Two opposite corners of a folding quadcopter use this lower half of an arm and landing leg, 200,000 a year. In mm from the pivot axis, u along the arm, v toward the fold, z up from the floor, it turns 124° on a 7 boss above a thrust face at z 22.95, under a tongue at z 32.2, and stops open against a wall end at u -4.5, v -7.85 to -9.7, and folded against a rib at u 13, to z 26.3. Its cover starts at z 29; it houses an upright 8.5 x 20 motor (u 38.4, top z 28.08) whose sleeve ends at z 16, a rotor drive at u 49.5, 1.4 screws at u 23.5 and u 55.5, v ±10.8, four 0.9 wires, a lamp lens 14.6 x 16.4 from u 47.2 where it fills its opening, and a 10 x 1.5 foot. Landing puts 10.4 N on the leg.

The leg is where the motor already has to be, so one tapered tube, 12.6 mm across at the foot, houses the motor and takes the landing. The beam is an open channel, 17.6 mm wide at the pivot, with walls of 0.92 mm in ABS. Just outside the hub, 10.4 N makes 352 N mm and about 21 MPa, roughly half of what ABS stands.

A hub 9 mm high gives the pivot a long bearing on its boss, with 0.12 mm of play and a taper like the boss's. A small shoulder beside the hub meets the open stop, and a cross rib backs the side wall at u 13, where the folded stop bears.

The drive sits in a bowl of 14.75 mm radius round the rotor axis. Ledges in the leg carry the motor's sleeve at z 16. A comb 1.7 mm wide grips the four wires. It is all moulded without a slide.

The model, in CadQuery:

```python
"""Lower arm A."""

import math
import cadquery as cq

WALL = 0.92  # shells and arms: nowhere under 0.9, square to a drafted face
DRAFT = 1.5  # walls
RIB_DRAFT = 0.6  # ribs, posts and bores
EDGE_R = 0.9
CLEAR_D = 1.6
COUNTERBORE_D = 3.0
BOSS_D = 4.9
SEAT_T = 1.1
ARM_L = 49.5  # pivot to rotor
BELLY_Z = 8
ARM_Z, ARM_SEAM_Z, ARM_TOP_Z = 23, 29, 32
OPEN_STOP_U = -4.5
SHOULDER_V, FOLDED_STOP_U, FOLDED_STOP_Z = (7.85, 9.7), 13, 26.3  # faces of the two stops
PIVOT_D = 7
PIVOT_PLAY = 0.12
HUB_D = 9.2
ROOT_R, ARM_TAPER = 8.8, 2.3
POD_R = 14.75
LEG_Z, LEG_R, LEG_DRAFT = 0.8, 6.3, 2
LEG_BLEND = (35, 6.1, 4.5)  # middle, radius, height
FOOT_D, FOOT_T = 10, 1.5
KEEL_U, KEEL_W, KEEL_H = (9.7, 20.5), 2.4, 0.7
ARM_SCREW_U, ARM_SEAT_Z = 23.5, 24.2
LANE_V, LANE_Z = 4.5, 26.4  # bed of the comb that holds the wires beside the arm screw
POD_SCREWS = [(ARM_L + 6, side * 10.8) for side in (1, -1)]
LENS = [(ARM_L + u, v) for u, v in [(-2.4, 0), (-1.7, 4.6), (0.8, 7.6), (4.3, 8.3), (8.4, 7), (11.3, 4), (12.4, 0)]]
LENS_TOP_Z = 23
MODULE = 0.3
PINION_TEETH = 11
GEAR_TEETH = 63
CENTRES = MODULE * (PINION_TEETH + GEAR_TEETH) / 2
MOTOR_U = ARM_L - CENTRES
MOTOR_D = 8.5
MOTOR_L = 20
MOTOR_Z = ARM_SEAM_Z - WALL
POD_SEAT_Z = MOTOR_Z - SEAT_T
SLEEVE_Z = 16
ARM_WIRE = 0.9
COMB_GRIP, COMB_TOOTH = 0.1, 1.3  # a comb's slot is so much narrower than its wires


def tan(angle):
    return math.tan(math.radians(angle))


def polar(r, angle):
    return r * math.cos(math.radians(angle)), r * math.sin(math.radians(angle))


def both_sides(half):
    """A counter-clockwise outline from its +x half, which runs toward +y."""
    return [*half, *[(-x, y) for x, y in reversed(half)]]


def post(at, d, free_z, root_z, angle=RIB_DRAFT):
    """A round post or core pin, d across at its free end."""
    high = abs(root_z - free_z)
    return cq.Solid.makeCone(
        d / 2, d / 2 + high * tan(angle), high, cq.Vector(*at, free_z), cq.Vector(0, 0, root_z - free_z)
    )


def rib(u, v0, v1, free_z, root_z, t=WALL):
    """A straight rib across the arm at u, from v0 to v1, t thick at its free edge."""
    high = free_z - root_z
    grow = high * tan(RIB_DRAFT)
    return (
        cq.Workplane("XY", origin=(u, (v0 + v1) / 2, root_z))
        .rect(t + 2 * grow, abs(v1 - v0) + 2 * grow)
        .extrude(high, taper=RIB_DRAFT)
    )


def pin(at, d, z0, z1):
    return cq.Solid.makeCylinder(d / 2, z1 - z0, cq.Vector(*at, z0))


def comb(x, y, bed, top, wide):
    """A slot for wires across a rib that runs along y, with a lead-in at its top."""
    half = wide / 2
    points = both_sides([(half, bed), (half + 0.03, top - 0.6), (half + 0.4, top), (half + 0.4, top + 0.1)])
    return cq.Workplane("YZ", origin=(x - 1, y, 0)).polyline(points).close().extrude(2)


def beam_plan(r, z):
    """The arm's outline at z: round root of radius r and tapering sides that end inside the pod."""
    end = MOTOR_U + 4
    half_width = r / math.cos(math.radians(ARM_TAPER)) - end * tan(ARM_TAPER)
    u, v = polar(r, 90 - ARM_TAPER)
    return (
        cq.Workplane("XY", origin=(0, 0, z))
        .moveTo(u, v)
        .lineTo(end, half_width)
        .lineTo(end, -half_width)
        .lineTo(u, -v)
        .threePointArc((-r, 0), (u, v))
        .close()
        .val()
    )


def beam(wall, z):
    """Half of the arm, from its seam to z: round root, tapering sides that end inside the pod, and the stop shoulder."""
    r = ROOT_R - wall
    plans = [beam_plan(r - (ARM_SEAM_Z - z) * tan(DRAFT), z), beam_plan(r, ARM_SEAM_Z)]
    part = cq.Workplane(obj=cq.Solid.makeLoft(plans, True))
    if not wall:
        shoulder = (
            cq.Workplane("XY", origin=(0, 0, ARM_SEAM_Z))
            .polyline([(OPEN_STOP_U, -SHOULDER_V[1]), (2, 0.3 - ROOT_R), (OPEN_STOP_U, 2 - ROOT_R)])
            .close()
            .extrude(z + 1.2 - ARM_SEAM_Z, taper=DRAFT)
        )
        part = part.faces("<Z").edges().fillet(EDGE_R).union(shoulder)
    return part


def lower_arm_body(wall):
    pod = cq.Workplane("XY", origin=(ARM_L, 0, ARM_SEAM_Z)).sphere(POD_R - wall, angle1=-90, angle2=0)
    floor = LEG_Z if not wall else FOOT_T + wall
    leg = post((MOTOR_U, 0), 2 * (LEG_R - wall + (floor - LEG_Z) * tan(LEG_DRAFT)), floor, ARM_Z + 2, LEG_DRAFT)
    return beam(wall, ARM_Z + wall).union(pod).union(leg)


def lower_arm_skin():
    keel = (
        cq.Workplane("XY", origin=(sum(KEEL_U) / 2, 0, ARM_Z + 0.2))
        .slot2D(KEEL_U[1] - KEEL_U[0], KEEL_W)
        .extrude(-KEEL_H - 0.2)
        .faces("<Z")
        .edges()
        .fillet(KEEL_H - 0.05)
    )
    u, r, high = LEG_BLEND
    blend = (  # the leg flares into the arm
        cq.Workplane("XZ", origin=(u, 0, 0))
        .moveTo(r, ARM_Z + 0.5)
        .lineTo(0, ARM_Z + 0.5)
        .lineTo(0, ARM_Z - high - 1)
        .lineTo(r - 2.88, ARM_Z - high - 1)
        .lineTo(r - 2.8, ARM_Z - high)
        .tangentArcPoint((r, ARM_Z - 0.1), relative=False)
        .close()
        .revolve(360, (0, 0, 0), (0, 1, 0))
    )
    skin = lower_arm_body(0).faces("<Z").edges().fillet(0.4).union(blend).union(keel)
    skin = skin.cut(pin((MOTOR_U, 0), FOOT_D + 0.5, 0, FOOT_T))
    skin = skin.cut(post((ARM_SCREW_U, 0), COUNTERBORE_D, ARM_SEAT_Z, ARM_Z - 1))
    for at in POD_SCREWS:
        skin = skin.cut(post(at, COUNTERBORE_D - 0.1, POD_SEAT_Z, LENS_TOP_Z - 5))
    return skin


def lens_prism():
    """The lens's outline, drawn up through the bowl."""
    half = cq.Edge.makeSpline(
        [cq.Vector(u, v, BELLY_Z) for u, v in LENS],
        tangents=[cq.Vector(0, 1, 0), cq.Vector(0, -1, 0)],
        scale=False,
    )
    face = cq.Face.makeFromWires(cq.Wire.assembleEdges([half, half.mirror("XZ")])).clean()
    return cq.Solid.extrudeLinear(face, cq.Vector(0, 0, ARM_SEAM_Z - 3 - BELLY_Z))


def pod_boss(at, d, free_z, root_z):
    """A boss in the pod, joined to the wall along its whole height."""
    high = free_z - root_z
    root_d = d + 2 * high * tan(RIB_DRAFT)
    angle = math.degrees(math.atan2(at[1], at[0] - ARM_L))
    du, dv = polar(1.5, angle)
    return (
        cq.Workplane("XY", origin=(at[0] + du, at[1] + dv, root_z))
        .slot2D(3 + root_d, root_d, angle)
        .workplane(offset=high)
        .slot2D(3 + d, d, angle)
        .loft(ruled=True)
    )


def pivot_bore():
    """Tapered like the boss that it turns on, with a lead-in."""
    r = (PIVOT_D + PIVOT_PLAY) / 2
    return (
        cq.Workplane("XZ")
        .polyline([(0, ARM_Z), (r + 0.3, ARM_Z), (r, ARM_Z + 0.3), (r - 0.1, ARM_TOP_Z), (0, ARM_TOP_Z)])
        .close()
        .revolve(360, (0, 0, 0), (0, 1, 0))
    )


def make_lower_arm_a():
    room = lower_arm_body(WALL)
    for at in POD_SCREWS:
        room = room.cut(pod_boss(at, BOSS_D - 0.2, MOTOR_Z, SLEEVE_Z))
    room = room.cut(post((ARM_SCREW_U, 0), BOSS_D, ARM_SEAT_Z + SEAT_T, ARM_Z))
    for side in (1, -1):
        # ledges for the carrier
        room = room.cut(rib(MOTOR_U, side * (MOTOR_D / 2 + 0.3), side * (LEG_R + 1), SLEEVE_Z, FOOT_T))
        # and for the motor
        room = room.cut(
            rib(MOTOR_U, side * (MOTOR_D / 2 - 1), side * (LEG_R + 1), MOTOR_Z - MOTOR_L - 0.3, FOOT_T, 1.2)
        )
    wide = 2 * ARM_WIRE - COMB_GRIP  # the wires are pressed into this comb, two above two, before the cover goes on
    room = room.cut(
        rib(ARM_SCREW_U, LANE_V - wide / 2 - COMB_TOOTH, ROOT_R, ARM_SEAM_Z, ARM_Z)
        .cut(comb(ARM_SCREW_U, LANE_V, LANE_Z, ARM_SEAM_Z, wide))
    )
    room = room.cut(rib(FOLDED_STOP_U, -ROOT_R, ROOT_R, FOLDED_STOP_Z, ARM_Z))  # backs the wall where the folded stop bears

    arm = (
        lower_arm_skin()
        .cut(room)
        .union(post((0, 0), HUB_D - 0.2, ARM_TOP_Z, ARM_Z + WALL / 2))
        .cut(pivot_bore())
        .cut(lens_prism())
    )
    for at in [(ARM_SCREW_U, 0), *POD_SCREWS]:
        arm = arm.cut(pin(at, CLEAR_D, ARM_Z, ARM_SEAM_Z))
    return arm


result = make_lower_arm_a()
```
